Background: a removable liquid tank closes itself when lifted. A float lever below pushes a poppet up to let liquid out. This piece carries and seals the poppet. Heights are from the underside of the tank's floor.

- Floor: PP, 6 mm thick, with a 30.4 mm hole. The piece is joined to it for good and must be tight.
- Poppet: 4 mm stem, pointing down. Under its head is a soft silicone washer, 18 across and 2 thick, which closes downward.
- Return spring: 0.3 N, 5 across, 11.9 long, round the stem. Its lower end is at −14.9, and its upper end needs a stop.
- The lever rises to −12.
- A strainer, 26 inside, stands over the valve from +2. It fits tightly in the floor's hole, and its windows start at +7.
- The tank must run dry. Head of liquid: 140 mm at most.
- Flow: 2.4 litres an hour. 500 a year.

PP rod is the choice, because the joint is a weld to a PP floor. All but the ports is round, so it is turned; a jig places the four holes.

A 36 mm flange laps the floor's underside by 2.8 mm all round for the weld, and a 30 mm plug centres the piece in its hole. The sealing rim stands at +3, half the floor's depth, so that liquid can run down to it. If the plug ended at +2, the strainer's windows would start at +7, 1 mm above the floor's top, and hold back 1 mm over 0.12 m², or 0.12 litres. Round the rim the plug therefore ends at +1. The strainer's designer is asked to have the same strainer pushed down onto it, 1 mm deeper than the brief has it, so that its windows start at +6, level with the floor's top. What then stays round the rim, 2 mm deep, is less than 1 ml.

Spring and liquid press the washer with only about half a newton. The rim is therefore just 0.5 wide, at 15 to 16 mm diameter, which keeps the pressure up.

Inside it four 3 mm ports give 28 mm², ample for this flow. The web between them guides the stem in a 4.2 mm bore, and its lower face at −3 stops the spring. A sleeve round the spring ends at −11, 1 mm above the lever.

CAD program (build123d, mm):

```python
"""Valve seat. The underside of the tank's floor is at z = 27 (SEAT_Z), and z points up."""

import math
from build123d import *

CUT = Mode.SUBTRACT


def tan(degrees):
    return math.tan(math.radians(degrees))


def cos(degrees):
    return math.cos(math.radians(degrees))


def sin(degrees):
    return math.sin(math.radians(degrees))


def ring(d, count, start=0):
    return [(d / 2 * cos(start + 360 * k / count), d / 2 * sin(start + 360 * k / count)) for k in range(count)]


SEAT_Z = 27
LEVER_Z = 10
VALVE_D, VALVE_TOP, VALVE_WEB, VALVE_PORTS, STEM_D = 22, 30, 24, ring(11, 4), 4  # the seat lies in a sump, so that liquid can run down to it
VALVE_SUMP_D, VALVE_FLANGE_D, VALVE_FOOT = 30, 36, LEVER_Z + 6
VALVE_RIM = 15
STRAINER_Z = SEAT_Z + 1  # the strainer stands here, so that its windows start level with the floor's top


def posts(d, z0, z1, places=((0, 0),), taper=0, mode=Mode.ADD, plane=Plane.XY):
    """Round posts from z0 to z1; with taper they narrow on the way."""
    ends = (d / 2, d / 2 - abs(z1 - z0) * tan(taper))[::1 if z1 > z0 else -1]
    with Locations(plane), Locations(*[(x, y, (z0 + z1) / 2) for x, y in places]):
        Cone(*ends, abs(z1 - z0), mode=mode) if taper else Cylinder(d / 2, abs(z1 - z0), mode=mode)


def holes(d, z0, z1, places=((0, 0),), taper=0, plane=Plane.XY):
    posts(d, z0, z1, places, taper, CUT, plane)


def turned(points, mode=Mode.ADD):
    """Revolves a half section, given as (diameter, z), about z."""
    with BuildSketch(Plane.XZ) as s:
        Polygon(*[(d / 2, z) for d, z in points], align=None)
    revolve(s.sketch, Axis.Z, mode=mode)


VALVE_SECTION = [(16, VALVE_FOOT), (VALVE_D - 1, VALVE_FOOT), (VALVE_D, VALVE_FOOT + 0.5), (VALVE_D, SEAT_Z - 3), (VALVE_FLANGE_D, SEAT_Z - 3), (VALVE_FLANGE_D, SEAT_Z),
                 (VALVE_SUMP_D, SEAT_Z), (VALVE_SUMP_D, STRAINER_Z), (VALVE_RIM + 1, STRAINER_Z),
                 (VALVE_RIM + 1, VALVE_TOP), (VALVE_RIM, VALVE_TOP), (VALVE_RIM, VALVE_TOP - 1), (STEM_D + 0.2, VALVE_TOP - 1), (STEM_D + 0.2, VALVE_WEB), (16, VALVE_WEB)]

with BuildPart() as p:
    turned(VALVE_SECTION)
    holes(3, VALVE_WEB, VALVE_TOP, VALVE_PORTS)

result = p.part
```
